- Holds two 8 mm forearm plates of a robot parallel, 79 mm apart between their inner faces.
- At each end one countersunk M5 screw comes through a Ø5.5 hole and reaches 8 mm past the plate's inner face, clamping with about 7 kN.
- Its axis lies 12.5 mm inside the plates' edge.
- A thin wall between the plates slides over it from one end and is bored to suit.
- Out of sight, dry, indoors. It moves with the arm, so mass counts.
- Six a year, all the same length.

The length decides whether the plates end up parallel, so the spacer is turned with both ends faced square, all six to 79 mm.

Ø12 is enough. Inside its 0.3 chamfer and round the screw hole, 78 mm² bears on the plate, and 7 kN gives 90 MPa, about a third of what 6061 yields at. Steel would weigh nearly three times as much for nothing.

Each end has an M5 thread 12 mm deep, with the drill going on for three pitches. The screw's 8 mm never reaches the bottom, and the two holes stay 50 mm apart. The outside is a plain cylinder, so the wall slides on from either end. It is left bare, as nobody sees it.

The part in OpenSCAD (millimetres):

```openscad
// Forearm spacer.

$fn = 96;
eps = 0.01;

GAP = 1.5;  // between links
PITCH = 0.8;  // M5
BOX_HALF = 38;  // half the upper arm's depth
FORK_INSIDE = BOX_HALF + GAP;
FORE_SPACER_DIAMETER = 12;

diameter = FORE_SPACER_DIAMETER;
length = 2 * FORK_INSIDE;
thread = 5;
chamfer = 0.3;

// Blind thread up from z = 0, with the tap drill three pitches deeper.
module tapped(thread, depth) {
    translate([0, 0, -eps]) {
        cylinder(d = thread, h = depth + eps);
        cylinder(d = thread - PITCH, h = depth + 3 * PITCH + eps);
    }
}

module pillar(diameter, length) {
    r = diameter / 2;
    rotate_extrude()
        polygon([
            [0, 0],
            [r - chamfer, 0],
            [r, chamfer],
            [r, length - chamfer],
            [r - chamfer, length],
            [0, length]
        ]);
}

difference() {
    pillar(diameter, length);
    tapped(thread, 2 * thread + 2);
    translate([0, 0, length])
        mirror([0, 0, 1])
            tapped(thread, 2 * thread + 2);
}
```
